- Covers the motor on a robot's moving platform against dust, wiping water and knocks. 120 a year.
- Datum: the platform's top face and the motor's axis, x to the front.
- Under it: a motor 40 mm square, its top at 101, with plugs at the rear out to x = -31 at heights of 65 to 91. Their leads rise from a 16 mm hole at (-51, 0).
- Seat: a recess 1.5 deep, for a foot 85 across with a bay 26 wide that ends round (-51, 0); hollow corners of radius 6 join the two. An O-ring lies in its floor, in a groove 2.1 wide whose middle is 1.75 inside the foot's outline.
- M3 threads on a radius of 47 at 0, 120 and 240°.
- It must lift off without unplugging anything.
- Moves at up to 3 g. It sits beside live parts, so it must not burn on.

A light, smooth hood over live parts suggests flame-retardant ABS. For 120 a year a mould is a lot of money, but a hood this deep would waste most of a milled block. I keep the tool simple: two halves that part under the ears, with the gate at an ear's tip.

The wall is 3 at the foot, which covers the O-ring's groove. Round the motor the draft is 0.6° outside and 1° inside, so the wall thickens slightly upward. The cap stands 105 high, which leaves about 1 over the motor. A radius of 18 round the top sheds water and leaves no edge to catch.

A full-height bulge for the cable would only add mass, so the rear bay stops at 26, and the leads turn up beside the motor from there. Three ears, 5 thick, take the M3 outside the seal. The cap carries no lead or connector, so it simply lifts off.

The part in build123d (millimetres):

```python
"""Rotation cap. z is 0 at the middle of the platform's thickness, 8 below its top face."""

from math import cos, radians, sin, tan
from build123d import *

CLEAR = {3: 3.4, 4: 4.5, 5: 5.5, 6: 6.6, 8: 9}
PLATFORM_T = 16
CAP_D = 85
CAP_TOP = 113
CAP_EDGE = 18
CAP_WALL = 3
CAP_SINK = 1.5
CAP_DRAFT, CAP_CORE_DRAFT = 0.6, 1
CAP_SCREW_R, CAP_EAR_D, CAP_EAR_T = 47, 9, 5
TONGUE_AT = 51
BAY_R, BAY_TOP, BAY_EDGE, BAY_BLEND = 13, 34, 10, 6  # the cap's bay covers the motor's leads
UP = (Align.CENTER, Align.CENTER, Align.MIN)


def polar(r, angle):
    return r * cos(radians(angle)), r * sin(radians(angle))


def bolt_circle(diameter, count, start=0):
    return [polar(diameter / 2, start + 360 * k / count) for k in range(count)]


def half_section(*points):
    """A closed outline of (radius, z) corners, for revolving about Z."""
    with BuildSketch(Plane.XZ) as section:
        Polygon(*points, align=None)
    return section.sketch


def way(points, width):
    """A slot with round ends through a row of points."""
    with BuildSketch() as slot:
        for a, b in zip(points, points[1:]):
            SlotCenterPoint(((a[0] + b[0]) / 2, (a[1] + b[1]) / 2), b, width)
    return slot.sketch


CAP_SCREWS = bolt_circle(2 * CAP_SCREW_R, 3)
TONGUE = (-TONGUE_AT, 0)


def cap_body(inset):
    """The cap's outside or, set in by its wall, the room in it."""
    foot, draft = Plane.XY.offset(PLATFORM_T / 2), CAP_CORE_DRAFT if inset else CAP_DRAFT
    with BuildPart() as bay:
        with BuildSketch(foot):
            add(way([(0, 0), TONGUE], 2 * (BAY_R - inset)))
        extrude(amount=BAY_TOP - inset - PLATFORM_T / 2, taper=CAP_CORE_DRAFT)
        fillet(bay.faces().sort_by(Axis.Z)[-1].edges(), BAY_EDGE - inset)
    with BuildPart() as body:
        r, top = CAP_D / 2 - inset, CAP_TOP - inset
        revolve(half_section((0, PLATFORM_T / 2), (r, PLATFORM_T / 2), (r - (top - PLATFORM_T / 2) * tan(radians(draft)), top), (0, top)), Axis.Z)
        fillet(body.edges().filter_by(GeomType.CIRCLE).sort_by(Axis.Z)[-1], CAP_EDGE - inset)
        add(bay.part)
        fillet(body.edges(Select.NEW), BAY_BLEND + inset)
        extrude(body.faces().sort_by(Axis.Z)[0], CAP_SINK)
    return body.part


with BuildPart() as cap:
    add(cap_body(0))
    with BuildSketch(Plane.XY.offset(PLATFORM_T / 2)):
        with PolarLocations(CAP_SCREW_R - CAP_EAR_D / 2, 3):
            SlotCenterToCenter(CAP_EAR_D, CAP_EAR_D)
    extrude(amount=CAP_EAR_T, taper=CAP_CORE_DRAFT)
    with Locations(*[(x, y, PLATFORM_T / 2) for x, y in CAP_SCREWS]):
        Cylinder(CLEAR[3] / 2, CAP_EAR_T, align=UP, mode=Mode.SUBTRACT)
    add(cap_body(CAP_WALL), mode=Mode.SUBTRACT)

result = cap.part
```
